This is one segment of the walking deck of a round touring stage. Two are needed a year.

Datum: the stage's centre; the segment fills 50 to 90 degrees.

- Edges: a skirt with an inner radius of 1,394 mm outside; an opening of 45 mm radius at the centre; other segments along both straight edges.
- Support: 40 mm wide bearers, one centred under the 50 degree edge from radius 502 outward, one just inside the 90 degree edge, and one that crosses between them, square to the 45 degree line and centred 480 mm from the datum; and a 40 mm wide rim at radius 1,374.
- Held from below by 4.8 mm tapping screws that enter 14 mm: two lie 20 mm inside the 90 degree edge, 435 and 1,085 mm along it; one at radius 1,374, 64 degrees.
- Railing: M10 rods at 85 degrees, radii 1,292 and 1,374.
- Lamp: M10 stem at 65 degrees, radius 1,320.
- Pedestal cover: 4.2 mm screw from above at 70 degrees, radius 246.
- Load: 1,000 N. At most 20 mm thick; no fixings of its own visible on top.

The screws from below decide the thickness. They enter 14 mm and must not show on top, so I choose 18 mm plywood with pilot holes 15 mm deep. That leaves 3 mm of unbroken face.

At a radius of 1,000 mm the bearers are about 684 mm apart. A 1,000 N load on a 400 mm wide strip gives 171 N m, or 8 MPa, which is modest for plywood. Inside the cross bearer the 50 degree edge spans about 400 mm with nothing under it. There only half the strip shares the load: 100 N m on 200 mm, or 9 MPa, which is modest too.

A router cuts the outline and the holes from one program, which suits two pieces a year. The outer radius is 1,393.5 mm, to clear the skirt by 0.5 mm. Each straight edge is set back 0.3 mm, so neighbouring segments don't bind.

The railing's rods get 13.5 mm holes, so they drop through even if the frame is slightly out. The lamp's stem has 11 mm, and the pedestal cover's screw a 3 mm pilot right through. Paint seals the board.

The model, in build123d:

```python
"""Left narrow panel."""

import math
from collections import namedtuple
from build123d import *

STAGE_R, DECK_Z, DECK_T = 1400, 340, 18
SKIRT_T = 6
DECK_R = STAGE_R - SKIRT_T - 0.5
QUARTERS = FRONT, RIGHT, REAR, LEFT = 245, 335, 65, 155  # where the four quarters of the touring stage begin
WIDE_PANEL = 50
NARROW = (WIDE_PANEL, 90)
CENTRE_R = 45
SOCKETS_Y, SOCKETS, SPEAKER_WAY, SOCKET_SCREWS = 183, {"Loom": 24, "Signal": -14}, -44, (52, -64)  # on the deck, inside the drum
RING_R = 1330  # circle of the posts and the rail
POSTS = range(0, 360, 60)
POST_RODS = [(-38, 0), (44, 0)]
PUCK_R = 1320
PUCKS = [(270 + step) % 360 for step in (120, 77, 50, 10, -10, -50, -77, -120)]
STACKS = [(695, 329), (885, 149)]  # distance and direction from the middle
TUBE = 40
HOOP_R = STAGE_R - SKIRT_T - TUBE / 2
SPOKE_SCREWS = (450, 1100)
HOOP_SCREWS = (WIDE_PANEL - 8, WIDE_PANEL + 14)
SPOKE_SHIFT = 15  # a spoke has two sets of screw holes, and serves either way up
HATCH_AT = 25
COLUMN_BOLT = (140, 20)
DRUM_SCREW = (246, 70)
TRAY_R = 1070
TRAY_W = 500
TRAY_H = 200
RUNNER_LIP = 25
RUNNER_PLAY = 2
Z = Vector(0, 0, 1)
CUT = Mode.SUBTRACT
Bore = namedtuple("Bore", "at along d depth kind", defaults=["drill"])  # kind: drill, blind, tap, ream or sunk (countersunk)


def sin(angle):
    return math.sin(math.radians(angle))


def cos(angle):
    return math.cos(math.radians(angle))


def radial(radius, angle, *z):
    return (radius * cos(angle), radius * sin(angle), *z)


def turn_spots(spots, angle, x=0):
    return [(x + u * cos(angle) - v * sin(angle), u * sin(angle) + v * cos(angle)) for u, v in spots]


def outline(points, radius=0, plane=Plane.XY):
    """A closed sketch through points, its corners rounded."""
    with BuildSketch() as sketch:
        with BuildLine():
            Polyline(*points, close=True)
        make_face()
        if radius:
            fillet(sketch.vertices(), radius)
    return plane * sketch.sketch


def drill(bores):
    def tool(b):
        mouth, r = Plane(origin=b.at, z_dir=b.along), b.d / 2
        if b.kind not in ("blind", "sunk"):
            return Solid.make_cylinder(r, b.depth, mouth)
        half = [(r, 0), (r, b.depth), (0, b.depth + 0.6 * r)] if b.kind == "blind" else [(b.d - 0.5, 0), (r, r - 0.5), (r, b.depth), (0, b.depth)]
        return mouth.location * Solid.revolve(outline([(0, 0), *half], plane=Plane.XZ).faces()[0], 360, Axis.Z)

    add([tool(b) for b in bores], mode=CUT)


def plate(flat, thickness, bores=()):
    with BuildPart() as piece:
        extrude(flat, amount=thickness, dir=Z)
        if bores:
            drill(bores)
    return piece.part


DECK_SCREWS = [*((r + SPOKE_SHIFT, TUBE / 2) for r in SPOKE_SCREWS), *((TUBE / 2, r - SPOKE_SHIFT) for r in SPOKE_SCREWS), *(radial(HOOP_R, a) for a in HOOP_SCREWS)]
TRAY_AT = Rot(0, 0, HATCH_AT) * Pos(TRAY_R, 0, DECK_Z - DECK_T - TRAY_H)  # in its quarter
RUNNER_Y = TRAY_W / 2 + RUNNER_PLAY
RUNNER_SCREWS = [(x, k * (RUNNER_Y + RUNNER_LIP - 10)) for x in (-160, 0, 160) for k in (1, -1)]


def panel_flat(start, end):
    with BuildSketch() as flat:
        Circle(DECK_R)
        Circle(CENTRE_R, mode=CUT)
        split(bisect_by=Plane((0, 0, 0), z_dir=radial(1, start + 90, 0)).offset(0.3))
        split(bisect_by=Plane((0, 0, 0), z_dir=radial(1, end - 90, 0)).offset(0.3))
    return flat.sketch


def panel_bores(quarter, start, end):
    """All that is drilled from below in the panel between two angles of a quarter."""
    clear = [(COLUMN_BOLT, 13.5), (radial(*DRUM_SCREW), 3), *((radial(PUCK_R, a - quarter), 11) for a in PUCKS), *((radial(r, a - quarter), 13.5) for r, a in STACKS),
             *((tuple((Rot(0, 0, a - quarter) * Pos(RING_R + x, y)).position)[:2], 13.5) for a in POSTS for x, y in POST_RODS)]
    pilots = list(DECK_SCREWS)
    if quarter == REAR:
        clear += [(*turn_spots([(x, SOCKETS_Y)], -REAR), d) for places, d in ((SOCKETS.values(), 30), ([SPEAKER_WAY], 13.5)) for x in places]
        pilots += [*(tuple((TRAY_AT * Pos(spot)).position)[:2] for spot in RUNNER_SCREWS), *turn_spots([(x, SOCKETS_Y) for x in SOCKET_SCREWS], -REAR)]
    bores = [Bore((*spot, 0), Z, d, DECK_T) for spot, d in clear] + [Bore((*spot, 0), Z, 3.3, 15) for spot in pilots]
    return [b for b in bores if start < math.degrees(math.atan2(b.at[1], b.at[0])) < end]


def deck_panel(quarter, start, end):
    return plate(panel_flat(start, end), DECK_T, panel_bores(quarter, start, end))


result = deck_panel(LEFT, *NARROW)
```
